Design the starboard half of the sail's front for a flooded towing model run at 2 m/s, one a year. It fills the space above z 235 mm over the shaft line and ahead of x 320 aft of the nose, up to the centre plane, where a port half meets it.

The outside joins two bodies of tangent arcs, radius/end slope, with an R50 blend. The hull, about z 0 from x 0, has 345/65, 265/25, 400/10, 1330/2.5. The sail, about z 250 from x 172, has 95/58, 225/28, 660/8. At x 320 it is fixed for good to an ABS shell of the same outline, whose edge stands at x 320.2. Below it comes a screwed-on bow panel. Tabs cross its other seams: at x 135, 230 and 295 on the lower seam, and at x 135 and 275 on the centre seam. Each has an M4 thread 15 mm inside this piece, measured along the skin and square to the seam, which brings the lower three to x 144.7, 234.5 and 297.5.

The permanent joint to an ABS shell decides the material: ABS joins it with solvent cement, and the paint then covers one continuous skin. The half is formed from sheet over a plug, trimmed and drilled, which suits a single piece with a hollow blend.

Its wall is 4 mm. The rear edge stops at x 320.04 to keep a thin cement line to the shell behind. The lower and centre edges each stand 0.2 mm off their seam planes, so that an equal neighbour leaves a 0.4 mm gap.

Five countersunk M4 holes hold those two edges to their tabs, three below and two along the centre. Each is 4.5 mm with a 9 mm sink, set square to the skin at its seam, 15 mm away, so the heads lie nearly flush in the flow.

The model, in CadQuery:

```python
"""Sail nose, starboard half. x runs aft from the nose, y to starboard, z up from the shaft line.

The upper hull is the ABS shell behind this piece.
"""

import math
import cadquery as cq

HULL = [(345, 65), (265, 25), (400, 10), (1330, 2.5), (6700, -2), (5330, -8), (8700, -10.5), (3000, -15), (1580, -27)]
SAIL = [(95, 58), (225, 28), (660, 8), (1370, -8), (2500, -16), (810, -35)]
SAIL_X, SAIL_Z, BLEND = 172, 250, 50
WALL = 4
BOW_X, BOW_Z = 320, 235  # seams of the bow panel
SEAM = 0.4
SEAM_ROW = 15  # screws from the seam
SEAM_HOLE, SEAM_HEAD = 4.5, 9  # ISO 10642 M4
LEVEL_TABS = (135, 230, 295)  # x on the level seam
NOSE_TABS = (135, 275)  # x on the middle seam of the sail's nose: on the hull, on the sail


def polar(r, angle):
    return r * math.cos(math.radians(angle)), r * math.sin(math.radians(angle))


def sunk(d, head, depth):
    """Countersunk hole."""
    side = [(0, 1), (head / 2 + 1, 1), (d / 2, (d - head) / 2), (d / 2, -depth), (0, -depth)]
    hole = cq.Workplane("XZ").polyline(side).close().revolve(360, (0, 0, 0), (0, 1, 0))
    return hole.val().transformGeometry(cq.Matrix())


def arcs(sail=False):
    """Each arc of a profile: its centre, its radius, and the slopes at its two ends."""
    here, slope = cq.Vector(SAIL_X if sail else 0, 0), 90
    for r, end in SAIL if sail else HULL:
        centre = here - cq.Vector(*polar(r, slope + 90))
        yield centre, r, slope, end
        here, slope = centre + cq.Vector(*polar(r, end + 90)), end


def hull_at(x, sail=False):
    """Radius of the hull at x, and its slope."""
    for centre, r, _, end in arcs(sail):
        if x <= centre.x + polar(r, end + 90)[0]:
            up = math.sqrt(r**2 - (x - centre.x) ** 2)
            return centre.y + up, (centre.x - x) / up


def skin(x, z):
    """The place on the hull at x and z, facing out, with its x axis down the skin."""
    r, slope = hull_at(x)
    y = math.sqrt(r * r - z * z)
    out = cq.Vector(-slope * r, y, z)
    return cq.Plane((x, y, z), out.cross(out.cross(cq.Vector(0, 0, 1))), out)


def crest(x, sail=False):
    """The place on top of the hull or the sail at x, facing out, with its x axis to starboard."""
    r, slope = hull_at(x, sail)
    return cq.Plane((x, 0, r + (SAIL_Z if sail else 0)), (0, 1, 0), (-slope, 0, 1))


def spun(sail=False, inset=0):
    # Drawn below the axis, to keep the surface's own seam off the top
    side = cq.Workplane("XZ", origin=(0, 0, SAIL_Z if sail else 0)).moveTo((SAIL_X if sail else 0) + inset, 0)
    for centre, r, a, b in arcs(sail):
        middle, end = (centre + cq.Vector(*polar(r - inset, t + 90)) for t in ((a + b) / 2, b))
        side = side.threePointArc((middle.x, -middle.y), (end.x, -end.y))
    return side.lineTo(end.x, 0).close().revolve(360, (0, 0, 0), (1, 0, 0))


def hull_form(inset=0):
    """Hull and sail as one solid."""
    return spun(False, inset).union(spun(True, inset)).edges("%BSPLINE").fillet(BLEND + inset)


# Each tab's place on the skin, the way from the seam to its screw, and the hollow of the skin over its length
tabs = [(skin(x, BOW_Z), -1, 0.85) for x in LEVEL_TABS]
tabs += [(crest(x, sail), 1, hollow) for x, sail, hollow in zip(NOSE_TABS, (False, True), (0.8, 1.5))]

# Formed apart and bonded to the upper hull, which is too long for the router to notch
room = cq.Workplane(origin=(-10, SEAM / 2, BOW_Z + SEAM / 2)).box(
    BOW_X + SEAM / 2 - 0.16 + 10, 500, 500 - BOW_Z - SEAM / 2, centered=False
)
nose = hull_form().intersect(room).cut(hull_form(WALL))

screw = sunk(SEAM_HOLE, SEAM_HEAD, 2 * WALL)
for seat, way, hollow in tabs:
    nose = nose.cut(cq.Workplane(obj=screw.moved(cq.Location(seat) * cq.Location((way * SEAM_ROW, 0, -hollow / 2)))))

result = nose
```
